A 42 mm cable conduit loops round a robot's shoulder and is then clamped to the lower arm. This part holds that clamp off the arm, at the angle in which the conduit arrives.

- Arm: a flat pad with two M5 threads, 48 mm apart. The middle between them is the datum.
- Clamp: its foot, 18 x 78 mm, has two M5 screws 64 mm apart, parallel to the first pair. Nuts go underneath.
- The foot's centre lies 36 mm to the side of the pad's screw line and 38 mm above the pad. Its face rises by 18° away from the pad.
- The conduit's axis is 28 mm above the foot's underside.
- Allow 50 N at the conduit, in any direction, as the arm swings.
- Indoors, with spatter; 300 a year.

Two flat seats at different heights and 18° apart call for a bent strip. I cut it by laser from 3 mm 5052-H32 aluminium and bend it twice on parallel lines: 90° up from the pad, then 72° back, which leaves the upper seat at 18°.

The strip is 80 mm wide throughout, so the clamp's 78 mm foot is fully carried. The inside bend radius is 4 mm.

The conduit's pull acts about 70 mm from the pad's screws: 50 N x 70 mm = 3.5 N m. The weakest section runs through their two 5.5 mm holes, 69 mm of metal, 3 mm thick: 3,500 / (69 x 3² / 6) = 34 MPa. That is low for this alloy, so no rib or gusset is needed. The upper seat is open below, which leaves room for the nuts.

CAD program (CadQuery, mm):

```python
"""Clamp stand. It lies on the arm's pad at z = 0, with the middle of its free edge at the origin; the brief's datum is at x = 8."""

import math
import cadquery as cq

CLEAR = {3: 3.4, 4: 4.5, 5: 5.5, 6: 6.6, 8: 9, 10: 11, 12: 13.5}

CLAMP_PITCH = 64
STAND_PITCH = 48

BRACE_T, BRACE_R = 3, 4

STAND_W, STAND_TILT, STAND_TOE, STAND_CLAMP = 80, 18, 8, 14
FOOT_L, RISER_L, CLAMP_L = 22, 20, 25
CORNER_R = 4

outer_r = BRACE_R + BRACE_T
riser_x = FOOT_L + outer_r  # outer face of the riser
riser_top = outer_r + RISER_L

# The clamp leg's plane passes through the axis of the upper bend
tilt = math.radians(STAND_TILT)
bend_x = riser_x + BRACE_R
clamp_plane = cq.Plane(
    origin=(bend_x, 0, riser_top),
    xDir=(math.cos(tilt), 0, math.sin(tilt)),
    normal=(-math.sin(tilt), 0, math.cos(tilt)),
)


def on_clamp(along, up):
    """A point of the clamp leg in the side profile."""
    return (
        bend_x + along * math.cos(tilt) - up * math.sin(tilt),
        riser_top + along * math.sin(tilt) + up * math.cos(tilt),
    )


# Bent strip, drawn from the side
result = (
    cq.Workplane("XZ")
    .moveTo(0, 0)
    .lineTo(FOOT_L, 0)
    .tangentArcPoint((riser_x, outer_r), relative=False)
    .lineTo(riser_x, riser_top)
    .tangentArcPoint(on_clamp(0, BRACE_R), relative=False)
    .lineTo(*on_clamp(CLAMP_L, BRACE_R))
    .lineTo(*on_clamp(CLAMP_L, outer_r))
    .lineTo(*on_clamp(0, outer_r))
    .tangentArcPoint((riser_x - BRACE_T, riser_top), relative=False)
    .lineTo(riser_x - BRACE_T, outer_r)
    .tangentArcPoint((FOOT_L, BRACE_T), relative=False)
    .lineTo(0, BRACE_T)
    .close()
    .extrude(STAND_W / 2, both=True)
)

# Rounded corners at both free ends
result = result.faces("<X").edges("not |Y").fillet(CORNER_R)
result = result.faces(">X").edges("not |Y").fillet(CORNER_R)

# Screw holes in the foot and in the clamp leg
foot_holes = (
    cq.Workplane("XY")
    .pushPoints([(STAND_TOE, s * STAND_PITCH / 2) for s in (-1, 1)])
    .circle(CLEAR[5] / 2)
    .extrude(BRACE_T)
)
clamp_holes = (
    cq.Workplane(clamp_plane)
    .pushPoints([(STAND_CLAMP, s * CLAMP_PITCH / 2) for s in (-1, 1)])
    .circle(CLEAR[5] / 2)
    .extrude(outer_r + 1)
)
result = result.cut(foot_holes).cut(clamp_holes)
```
